A two-legged robot of up to 4 kg needs a rigid foot under each ankle. The datum is the point on the foot's top directly below the ankle's fore-and-aft axis.

- A flat bracket web, 20 mm wide across the foot and 2 mm thick, sits on the top. Its four 3.1 mm holes lie 4.95 mm to either side and 15 mm ahead and behind.
- A rubber sole covers the underside, which lies 20 mm below the datum.
- Support must reach at least 60 mm ahead and behind, and 50 mm outward.
- The ankles are 92 mm apart, and the feet must stay at least 40 mm apart.
- In a step, one foot may carry 40 N at any edge.
- Indoor floors; 40 a year, half of them left feet.

The foot needs a large footprint and little weight, so I print a ribbed PETG box, open below. It prints top down: the 2 mm deck lies on the bed, and walls and ribs rise from it without supports.

The outline is 83 x 138 mm with 15 mm corners. The ankle sits 20 mm inboard of its middle, which gives 61.5 mm of support outward and leaves 49 mm between the feet. Front and rear are alike, so the same part turned end for end is the other foot.

Ribs 1.2 mm thick divide the hollow into 3 x 5 cells and give the sole more to stick to. Under the bracket, a solid 20 x 44 mm pad takes four thread-forming screws in 2.3 mm pilots, 9.5 mm deep. With 40 N at the outer edge, 51.5 mm beyond the web, each far screw pulls about 62 N.

CAD program (FreeCAD, mm):

```python
"""Foot."""

import math
import FreeCAD as App
import Part
from FreeCAD import Vector

PILOT = 2.3
PILOT_DEPTH = 9.5
BOSS_D = 7.0
WALL = 2.0  # round the hollow
HORN_PCD = 14.0
BRACKET_W = 20.0
GRID = 10.0
HORN_R = HORN_PCD / 2
DIAGONAL = HORN_R * math.cos(math.radians(45))


def corners(u, v):
    return [(a * u, b * v) for a in (1, -1) for b in (1, -1)]


WEB_OUTER = corners(DIAGONAL, 1.5 * GRID)
FOOT_X, FOOT_W, FOOT_L, FOOT_H, FOOT_R, FOOT_EDGE = 66.0, 83.0, 138.0, 20.0, 15.0, 0.6
FOOT_DECK, FOOT_RIB, FOOT_CELLS, FOOT_PAD_L = 2.0, 1.2, (3, 5), 44.0
HIP_X = 46.0


def drill(shape, points, d, depth):
    """Round holes, down from the top of the piece in hand."""
    return shape.cut([Part.makeCylinder(d / 2, depth, Vector(x, y, -depth)) for x, y in points])


def rounded(w, h, r, depth, at=(0, 0), top=0):
    """A block with round corners, down from its top."""
    x, y = at
    block = Part.makeBox(w, h, depth, Vector(x - w / 2, y - h / 2, top - depth))
    return block.makeFillet(r, [e for e in block.Edges if e.BoundBox.ZLength > depth / 2])


def make_foot():
    """Top at z = 0, origin in the middle of the outline, +x outward: the datum under the ankle lies at x = -20. Turned end for end it is the other foot."""
    ankle, (nx, ny) = HIP_X - FOOT_X, FOOT_CELLS
    foot = rounded(FOOT_W, FOOT_L, FOOT_R, FOOT_H)
    foot = foot.makeChamfer(FOOT_EDGE, [e for e in foot.Edges if e.CenterOfMass.z > -0.01])

    # ribbed hollow
    hollow = rounded(FOOT_W - 2 * WALL, FOOT_L - 2 * WALL, FOOT_R - WALL, FOOT_H, top=-FOOT_DECK)
    z = -FOOT_DECK - FOOT_H
    ribs = []
    for i in range(1, nx):
        x = -FOOT_W / 2 + i * FOOT_W / nx
        ribs.append(Part.makeBox(FOOT_RIB, FOOT_L, FOOT_H, Vector(x - FOOT_RIB / 2, -FOOT_L / 2, z)))
    for i in range(1, ny):
        y = -FOOT_L / 2 + i * FOOT_L / ny
        ribs.append(Part.makeBox(FOOT_W, FOOT_RIB, FOOT_H, Vector(-FOOT_W / 2, y - FOOT_RIB / 2, z)))
    foot = foot.cut(hollow.cut(ribs))

    pad = rounded(BRACKET_W, FOOT_PAD_L, BOSS_D / 2, PILOT_DEPTH, (ankle, 0))
    foot = foot.fuse(pad).removeSplitter()
    foot = drill(foot, [(ankle + u, v) for u, v in WEB_OUTER], PILOT, PILOT_DEPTH)
    return foot.removeSplitter()


result = make_foot()
Part.show(result)
```
